Please design the arm that carries one motor of a small quadcopter. Datum: frame centre, x outward along the arm.

Two plates 4 mm apart grip it as far as x = 33.9. M2 screws cross the gap at x = 14.1 and x = 30. The inner one stays in, slackened, when a broken arm is pulled outward. At two corners an M3 screw crosses at x = 20, 3.3 mm to one side; at the other two, a screw head near x = 29 begins 5.5 mm off the axis on that side. One shape must serve all four, turned over as needed. A strap needs the space where x - y is under 8.4, with the M3 screw at negative y.

The motor stands at x = 75: 19 mm across, M2 on 9 or 12 mm circles, shaft end 4.5 mm, 5 N upward. Landings put 30 N on the tip. Low weight and a cheap spare outrank surviving that; report the margin. 8,000 a year, used dry.

A cheap spare decides the material: phenolic laminate, 4 mm thick to fill the gap, routed with the grain along the shank.

The shank is 6 mm wide. At the ear screw 3.8 mm remains, so thrust gives 5 x 45 / 10.1 = 22 MPa. The landing gives 30 x 61 / 10.1 = 180 MPa, more than the 100 to 150 that phenolic holds. The margin is 0.56 to 0.83: expect the arm to break there, at 17 to 25 N on the tip.

The root is an open fork, 2.2 mm wide, that slides off the slackened inner screw. One prong is cut at a slant to clear the strap. A lug reaches 5 mm to one side with an open notch for the M3 screw; where there is none, it passes the neighbouring screw head.

At the motor, three slots 2.1 mm wide run from 4.5 to 6 mm radius and cover both circles, round a 5 mm shaft hole. The bumper ends 16 mm beyond the axis, 6.5 mm past the motor, with a window to save weight.

The part in FreeCAD (millimetres):

```python
"""Arm."""

import math
import FreeCAD as App
import Part
from FreeCAD import Vector

ARM_T = 4
WHEELBASE = 150
MOTOR_R = WHEELBASE / 2
EAR_SCREW_R = 30
BOARD_PITCH = 20  # side of the square on whose corners the four arms' inner M2 screws stand
STACK_SCREW_R = BOARD_PITCH / math.sqrt(2)
REAR_POST = (11.8, 16.5)
M2_CLEAR = 2.2
M3_CLEAR = 3.2
ARM_W = 6
SHAFT_HOLE = 5
MOTOR_PCD = (9, 12)  # M2 patterns of 11xx and of 13xx and 14xx motors
MOTOR_SLOT_W = 2.1
MOTOR_SLOT_ANGLES = (135, 45, -45)
LOBE_R = 2.8
BUMPER = [(16, 2, 2.2), (9.4, 3.7, 12)]  # this and the next three from the motor axis
TWIN_LOBE = [(4.2, 7.7, LOBE_R), (0, 5.2, 5), (-4.5, 7.6, LOBE_R), (-10.7, ARM_W / 2, 14)]
SINGLE_LOBE = [(-16, -ARM_W / 2, 130), (4.7, -7.3, LOBE_R)]
BUMPER_WINDOW = [(8.9, 3.2, 0.9), (11.7, 1.7, 6), (14.5, 1.1, 1.1)]
STRAP_WAY = 12  # the roots leave a tunnel this wide between clamp plate and deck for a 10 mm battery strap
MITRE = STRAP_WAY / math.sqrt(2)  # where the tunnel's side crosses the arm's axis
ROOT_END = 10
FORK_R = M2_CLEAR / 2
FORK = [(MITRE + ARM_W / 2, ARM_W / 2, 1), (MITRE + FORK_R, FORK_R, 0.4), (STACK_SCREW_R + FORK_R, FORK_R, 1.05),
        (STACK_SCREW_R + FORK_R, -FORK_R, 1.05), (ROOT_END, -FORK_R, 0.8), (ROOT_END, -ARM_W / 2, 0.8)]
LUG_REACH = 5
NOTCH_X, NOTCH_Y = (REAR_POST[1] + REAR_POST[0]) / math.sqrt(2), (REAR_POST[0] - REAR_POST[1]) / math.sqrt(2)
NOTCH_R = M3_CLEAR / 2
ROOT_LUG = [(14, -ARM_W / 2, 3), (16, -LUG_REACH, 2), (NOTCH_X - NOTCH_R, -LUG_REACH, 0.5), (NOTCH_X - NOTCH_R, NOTCH_Y + NOTCH_R, 1.55),
            (NOTCH_X + NOTCH_R, NOTCH_Y + NOTCH_R, 1.55), (NOTCH_X + NOTCH_R, -LUG_REACH, 0.5), (23.3, -LUG_REACH, 2), (25.3, -ARM_W / 2, 3)]


def flipped(corners, x=1, y=1):
    """The mirror image of a run of corners, in reverse order; corners on the mirror line are left out."""
    return [(x * a, y * b, r) for a, b, r in reversed(corners) if (a if x < 0 else b) != 0]


def contour(corners):
    points = [Vector(x, y, 0) for x, y, r in corners]
    arcs = []
    for i, (x, y, r) in enumerate(corners):
        p = points[i]
        to_last = (points[i - 1] - p).normalize()
        to_next = (points[(i + 1) % len(points)] - p).normalize()
        half = to_last.getAngle(to_next) / 2
        setback = r / math.tan(half)
        middle = p + (to_last + to_next).normalize() * (r / math.sin(half) - r)
        arcs.append((p + to_last * setback, middle, p + to_next * setback))
    edges = []
    for i, arc in enumerate(arcs):
        edges.append(Part.Arc(*arc).toShape())
        edges.append(Part.LineSegment(arc[2], arcs[(i + 1) % len(arcs)][0]).toShape())
    return Part.Face(Part.Wire(edges))


def motor_slot(angle):
    inner, outer = MOTOR_PCD[0] / 2, MOTOR_PCD[1] / 2
    r = MOTOR_SLOT_W / 2
    wire = Part.Wire([
        Part.LineSegment(Vector(inner, -r, 0), Vector(outer, -r, 0)).toShape(),
        Part.Arc(Vector(outer, -r, 0), Vector(outer + r, 0, 0), Vector(outer, r, 0)).toShape(),
        Part.LineSegment(Vector(outer, r, 0), Vector(inner, r, 0)).toShape(),
        Part.Arc(Vector(inner, r, 0), Vector(inner - r, 0, 0), Vector(inner, -r, 0)).toShape(),
    ])
    face = Part.Face(wire)
    face.rotate(Vector(0, 0, 0), Vector(0, 0, 1), angle)
    face.translate(Vector(MOTOR_R, 0, 0))
    return face


pad = [(MOTOR_R + x, y, r) for x, y, r in SINGLE_LOBE + flipped(BUMPER, y=-1) + BUMPER + TWIN_LOBE]
arm = contour(FORK + ROOT_LUG + pad).extrude(Vector(0, 0, ARM_T))

window = [(MOTOR_R + x, y, r) for x, y, r in BUMPER_WINDOW + flipped(BUMPER_WINDOW, y=-1)]
cutters = [contour(window).extrude(Vector(0, 0, ARM_T))]
for angle in MOTOR_SLOT_ANGLES:
    cutters.append(motor_slot(angle).extrude(Vector(0, 0, ARM_T)))
cutters.append(Part.makeCylinder(SHAFT_HOLE / 2, ARM_T, Vector(MOTOR_R, 0, 0)))
cutters.append(Part.makeCylinder(M2_CLEAR / 2, ARM_T, Vector(EAR_SCREW_R, 0, 0)))

result = arm.cut(cutters)
Part.show(result)
```
